At each end of an electric cylinder's stroke, a soft stop must catch the carrier if it overruns while homing.

- Seat in each cap: 36 mm bore, 3 deep in one cap and 9 in the other, with a groove 37.4 x 1.6 at its floor
- Contact face 12 mm from the seat's floor
- A 28 mm rod slides through one stop, a 20 mm screw turns in the other; neither may be touched
- Struck by a flat face that covers the whole ring; at the 3 mm deep seat, six screw heads stand 6 mm out of this face, just outside a 37 mm circle
- Up to 2,500 N from the drive, at homing speed only; the carrier may come no closer than 1 mm to the cap
- Light grease, dry hall
- Must stay in its seat without tools or glue
- 4,000 a year, both ends alike

I mould it in TPU, which takes repeated squeezing and grease and lets the ring snap in. One shape serves both caps.

The body is 36 mm across with a 29 mm bore, so the rod passes with 0.5 mm all round. With the taper inside and out, that leaves about 330 mm² of ring, and 2,500 N gives 7.6 MPa. I expect it to yield about 1.5 mm, to be tested. That is an eighth of its length, so it takes a modulus of about 61 MPa: TPU of about 95 Shore A. At 45 MPa it would yield 2 mm, which brings the carrier to its limit of 1 mm from the cap; a much softer grade would let the carrier reach the cap. In the deep seat it stands 3 mm proud, so 1.5 mm would remain before the carrier meets the cap. In the shallow seat it stands 9 mm proud, but the screw heads take up 6 of them, so the same 1.5 mm would remain.

The 0.5 mm round the rod shrinks under load. The deep seat holds the ring's outside, so a squeeze of 1.5 mm swells it inward: near its foot, 335 mm² of section become 383 mm², which narrows the bore to 28.4 mm and leaves 0.2 mm all round. The test must show that the rod stays clear. In the shallow seat the ring swells outward to about 38 mm and so presses on the screw heads; the test must also show that they don't damage it.

A bead 37.2 mm across and 1.4 thick snaps into the groove. Its edge is bevelled 0.8 mm to lead it in. The outside narrows to 35.4 mm at the struck end, which gives draft and some room to bulge. The mould parts where the bead meets the body.

The model, in FreeCAD:

```python
"""Bumper. Takes a run-on at homing speed, and gives 1.5 under the peak thrust."""

import math
import FreeCAD as App
import Part
from FreeCAD import Vector

BUMPER_D = 36
BUMPER_BORE = 29
BUMPER_L = 12
BEAD_D = 37.2
BEAD_L = 1.4


def chamfered(rows):
    """The (diameter, z) corners of a turned outline, with its chamfers cut."""
    points = []
    for k, (d, z, *chamfer_size) in enumerate(rows):
        if not any(chamfer_size):
            points.append((d, z))
            continue
        for other in (rows[k - 1], rows[(k + 1) % len(rows)]):
            part = chamfer_size[0] / math.hypot((other[0] - d) / 2, other[1] - z)
            points.append((d + (other[0] - d) * part, z + (other[1] - z) * part))
    return points


def half_section(rows):
    """A turned outline as a face to revolve about z."""
    points = [Vector(d / 2, 0, z) for d, z in chamfered(rows)]
    return Part.Face(Part.makePolygon(points + points[:1]))


# its bead snaps into a groove of the cap
bumper = half_section([
    (BUMPER_BORE + 0.5, 0),
    (BEAD_D, 0, 0.8),
    (BEAD_D, BEAD_L),
    (BUMPER_D, BEAD_L),
    (BUMPER_D - 0.6, BUMPER_L, 0.5),
    (BUMPER_BORE, BUMPER_L, 0.5),
]).revolve(Vector(0, 0, 0), Vector(0, 0, 1), 360)

result = bumper
Part.show(result)
```
